A battery module's lifting handle hangs on two of these posts, each of which takes 100 N upward at the middle of the handle's 7 mm steel rod, 11.5 mm inside the inner face of the rim's neck. The post holds the near side of that rod 8 mm from the face, and is secured through a 5.5 mm hole in the neck's 1.5 mm sheet by a joint that keeps water out and can be undone, with 8 mm free outside, where the next module's foot flange slides past. From 5.5 mm inward, a guide tongue of the next module slides past at 4.1 mm from the post's axis, and 280,000 posts are needed a year.

With 280,000 a year and a plain round shape, this is a headed part with a rolled thread. C10C heads easily and welds to the handle's rod.

The post is 6 mm thick, which leaves the passing tongue 1.1 mm. Bending is greatest where it leaves its collar, 10 mm from the rod's middle: 100 × 10 / 21.2 = 47 MPa.

The collar, 12 mm across and 1.5 mm thick, rests on the neck and keeps bending out of the thread. Tilting about the edge of its seat, which the rounding leaves 5.7 mm from the axis, the load pulls the shank with 100 × 11.5 / 5.7 = 202 N. The collar ends well short of the tongue, which starts 5.5 mm from the neck.

The M5 shank is 7 mm long, enough for 1.5 mm of sheet and a self-sealing flange nut 5 mm high. It ends 5.5 mm outside the neck, 2.5 mm short of the passing foot flange. Its tip is tapered to start the nut. Edges and inside corners from the collar to the head have a 0.3 mm radius. The post is chromed together with the handle.

CAD program (build123d, mm):

```python
"""Handle post. Collar stud: its head is projection welded to the handle's leg, and its shank takes a sealing nut outside the neck."""

from build123d import *

HANDLE_D = 7
HANDLE_OFF = 11.5
POST_D, POST_L, POST_R = 6, HANDLE_OFF - HANDLE_D / 2, 0.3  # thinner than the rod, so that the guide tongues pass
POST_THREAD, POST_BLANK, POST_SHANK, POST_RUNOUT, POST_COLLAR_D, POST_COLLAR_T = 5, 4.48, 7, 1.2, 12, 1.5


def turned(*profile):
    """A profile of (diameter, z), revolved about z."""
    with BuildPart() as solid:
        with BuildSketch(Plane.XZ):
            Polygon(*[(d / 2, z) for d, z in profile], align=None)
        revolve(axis=Axis.Z)
    return solid.part


def handle_post_profile(thread_d):
    """From the shank's tip to the head; the collar stands on z = 0."""
    shank = [(0, -POST_SHANK), (POST_BLANK - 0.7, -POST_SHANK), (thread_d, 0.6 - POST_SHANK)]
    if thread_d > POST_BLANK:
        shank += [(thread_d, -POST_RUNOUT - 0.3), (POST_BLANK, -POST_RUNOUT)]
    return [*shank, (POST_BLANK, 0), (POST_COLLAR_D, 0), (POST_COLLAR_D, POST_COLLAR_T), (POST_D, POST_COLLAR_T), (POST_D, POST_L), (0, POST_L)]


with BuildPart() as post:
    add(turned(*handle_post_profile(POST_THREAD)))
    fillet(post.edges().filter_by(GeomType.CIRCLE).filter_by_position(Axis.Z, 0, POST_L), POST_R)

result = post.part
```
